- Roof of a drone's electronics bay, and the deck that a battery is strapped to.
- Rests on ten 6 mm standoffs with M3 threads. From the centre line, y toward the tail, in mm: (±21.5, -133.5), (0, -99), (±21.5, -65), (±23.5, 18), (0, 67.5), (±17, 161).
- Battery and load weigh 25 N, centred near y = 48. Nothing may stand up under them from y = -90 to 165.
- Two upright camera plates, 2.5 mm thick, at x = ±16.25, each end in a tab 8 mm long and 1 mm high at y = -143. The plate must steady these tabs.
- The camera between them tilts up to 40° about an axis at y = -143, 17.5 mm below the plate, and must see past it.
- Straps and a battery lead need openings.
- Outdoors, with crashes. One per drone, 1,000 a year.

A battery centred at y = 48 sits over the standoffs at y = 18 and 67.5, so its weight goes down through them and the plate can be thin. It is 2.5 mm carbon epoxy sheet, T300 3K plain weave at 0/90 with a modulus of 50 GPa or more, routed.

Seven of the screw holes are countersunk at 90° to 6.72 mm, which puts those heads flush under the battery. The three at the nose lie ahead of it and stay plain.

The camera tabs enter blind pockets 1.3 mm deep in the underside. That gives the 1 mm tabs 0.3 mm of room and leaves 1.2 mm of sheet over them. Pockets below and countersinks above mean that the sheet is turned over once during routing.

A notch in the nose opens the camera's view upward. Pairs of windows lighten the plate and pass straps and leads, and a cross brace ties its sides together between the standoffs at y = -65 and 18. Left sharp, the edges would cut into straps and the lead's insulation, so every routed edge is broken 0.2 mm. The program draws them sharp and calls for the break in a comment.

CAD program (build123d, mm):

```python
"""Top plate."""

from build123d import *

TOP_T = 2.5
TOP_HOLE = 3.4
SINK_D = 6.72  # head of ISO 10642 M3
RELIEF_R = 1.2  # corner relief at tabs and slots


def pair(x, y):
    """A place and its mirror image in the centre line."""
    return [(x, y), (-x, y)]


NOSE_POST = (21.5, -133.5)
FRONT_POST = (21.5, -65)
REAR_POST = (23.5, 18)
TAIL_POST = (17, 161)
NOSE_MID_POST = (0, -99)
TAIL_MID_POST = (0, 67.5)
ARM_POSTS = pair(*FRONT_POST) + pair(*REAR_POST)
NOSE_POSTS = pair(*NOSE_POST) + [NOSE_MID_POST]
TAIL_POSTS = pair(*TAIL_POST) + [TAIL_MID_POST]
SUNK_POSTS = ARM_POSTS + TAIL_POSTS  # flush heads, under the battery
# Every routed edge is broken 0.2, and drawn sharp
TOP_OUTLINE = [
    (0, 146.5, 4), (7.5, 151, 4), (9.5, 164, 2), (18, 170, 3), (21.5, 168.5, 2), (26.5, 143, 2),  # tail notch and horn
    (20, 132, 12), (20, 69, 1.5), (22, 66.5, 2), (23, 32, 14),  # tail boom
    (31, 22.5, 5), (32, 14, 2), (23.5, 2, 10), (23.5, -53, 6), (30.5, -61, 3), (30, -68, 5),  # battery deck and its ears
    (24, -76, 6), (22, -98, 120), (23.5, -123, 14),  # neck
    (30, -130, 1), (28, -145, 25), (23.5, -152.5, 2), (13.5, -156.5, 2), (10, -146.5, 5)]  # nose horn and camera notch
TOP_WINDOWS = [
    [(13.5, 144.5, 3), (13.5, 103.5, 3), (1.5, 115, 2), (1.5, 130.5, 2)],  # last pair
    [(4.5, 108, 2), (12.5, 100.5, 3), (12.5, 68, 1.5), (1.5, 80.5, 2), (1.5, 84.5, 2), (4.5, 87.5, 2)],  # slots
    [(2.5, 61.5, 1.5), (13, 52.5, 3), (14.5, 35, 15), (18, 25, 1.5), (2.5, 15, 2.5)],  # tapered pair
    [(2, -72, 3), (13, -80, 2.5), (11.5, -92, 4), (2, -94.5, 2.5)],  # short pair
    [(1.5, -102.5, 1.5), (12.5, -111, 2.5), (9.5, -133, 3), (1.5, -140, 2)]]  # long pair
BRACE_Y = -25  # middle of the cross brace; its triangles are measured from here
BRACE_END_WINDOW = [(16, 32, 3.5), (0, 4.5, 3.5), (-16, 32, 3.5)]
BRACE_SIDE_WINDOW = [(16.5, 25, 3.5), (16.5, -25, 3.5), (1.5, 0, 3.5)]
CAMERA_GAP, CAMERA_PLATE_T = 30, 2.5
CAMERA_PLATE_X = (CAMERA_GAP + CAMERA_PLATE_T) / 2
TILT_Y = -143
TAB_L = 8
TAB_TIGHT = 0.05
TAB_PLAY = 0.3  # across the laminate, whose thickness holds 0.2
HEAD_POCKET_H = 1.3


def both_sides(half):
    """A closed outline from its right half."""
    return half + [(-x, y, r) for x, y, r in reversed(half) if x]


def rounded(corners):
    """The face inside corners (x, y, radius)."""
    with BuildSketch(mode=Mode.PRIVATE) as shape:
        with BuildLine():
            FilletPolyline(*[c[:2] for c in corners], radius=[c[2] for c in corners], close=True)
        make_face()
    face = shape.face()
    return face if face.normal_at().Z > 0 else -face


def with_twin(corners):
    """A window and its twin on the other side."""
    return [rounded(corners), rounded([(-x, y, r) for x, y, r in corners])]


def tab_slot(end_play=0):
    """Room for a camera plate's tab, relieved at the corners."""
    wide, long = CAMERA_PLATE_T + TAB_PLAY, TAB_L - TAB_TIGHT + end_play
    with BuildSketch(mode=Mode.PRIVATE) as slot:
        Rectangle(wide, long)
        with GridLocations(0, long - 2 * RELIEF_R, 1, 2):
            SlotCenterToCenter(wide, 2 * RELIEF_R)
    return slot.sketch


with BuildPart() as plate:
    with BuildSketch():
        add(rounded(both_sides(TOP_OUTLINE)))
        for window in TOP_WINDOWS:
            add(with_twin(window), mode=Mode.SUBTRACT)
        with Locations(Location((0, BRACE_Y), 0), Location((0, BRACE_Y), 180)):
            add([rounded(BRACE_END_WINDOW), rounded(BRACE_SIDE_WINDOW)], mode=Mode.SUBTRACT)
    extrude(amount=TOP_T)
    with BuildSketch():  # blind pockets for the camera plates
        with Locations(*pair(CAMERA_PLATE_X, TILT_Y)):
            add(tab_slot())
    extrude(amount=HEAD_POCKET_H, mode=Mode.SUBTRACT)
    with Locations(Plane.XY.offset(TOP_T)):
        with Locations(*SUNK_POSTS):
            CounterSinkHole(TOP_HOLE / 2, SINK_D / 2, counter_sink_angle=90)
        with Locations(*NOSE_POSTS):
            Hole(TOP_HOLE / 2)

result = plate.part
```
